In each pole of an indoor vacuum circuit breaker, a pair of links pushes the contact lever down as the breaker closes. Please design the link. Its upper end turns on a 9.95 mm pin in the main shaft's arms, its lower end on an equal pin in the lever, 62 mm away. Measured from the pole's middle, each link has the room from 8.5 to 13 mm, between a spacer on the pin and the arm and lever outside. At the end of the stroke the lower pin comes down to 15 mm above the case's floor.

Closed, the pair carries about 1,130 N in compression (155 N m on the lever / 137 mm). Both links must take their share, through 10,000 operations in air up to 40 °C. We need 7,200 a year, six for each breaker.

Two pins 62 mm apart and a steady push call for a flat strut with round ends. It is 4 mm thick, which leaves 0.5 mm of play in the 4.5 mm of room.

Strength is no problem. Each link takes 565 N, so the pin presses on its eye with 565 / (10 x 4) = 14 MPa. Between the eyes, 22 x 4 mm of steel sees 565 / 88 = 6 MPa, far from buckling over 62 mm. The ends have a radius of 11 mm: that leaves 6 mm of steel round the pin and still clears the floor by 4 mm.

What matters is that the two links of a pair are equally long, or one carries the whole load. Both 10 mm eyes are therefore reamed in one jig, which also gives the pins 0.05 mm of clearance.

At 7,200 a year a blanking tool pays. The material is S355 sheet, zinc plated.

CAD program (FreeCAD, mm):

```python
"""Pole link."""

import FreeCAD as App
import Part
from FreeCAD import Vector

PLATE = 4
LINK = 62
EYE_R = 11
PIN_D = 10

# outline: two round ends joined by tangents, anticlockwise
outline = Part.Wire([
    Part.LineSegment(Vector(0, -EYE_R, 0), Vector(LINK, -EYE_R, 0)).toShape(),
    Part.Arc(Vector(LINK, -EYE_R, 0), Vector(LINK + EYE_R, 0, 0), Vector(LINK, EYE_R, 0)).toShape(),
    Part.LineSegment(Vector(LINK, EYE_R, 0), Vector(0, EYE_R, 0)).toShape(),
    Part.Arc(Vector(0, EYE_R, 0), Vector(-EYE_R, 0, 0), Vector(0, -EYE_R, 0)).toShape(),
])
plate = Part.Face(outline).extrude(Vector(0, 0, PLATE))

# round holes
holes = [Part.makeCylinder(PIN_D / 2, PLATE + 2, Vector(x, 0, -1)) for x in (0, LINK)]

result = plate.cut(holes)
Part.show(result)
```
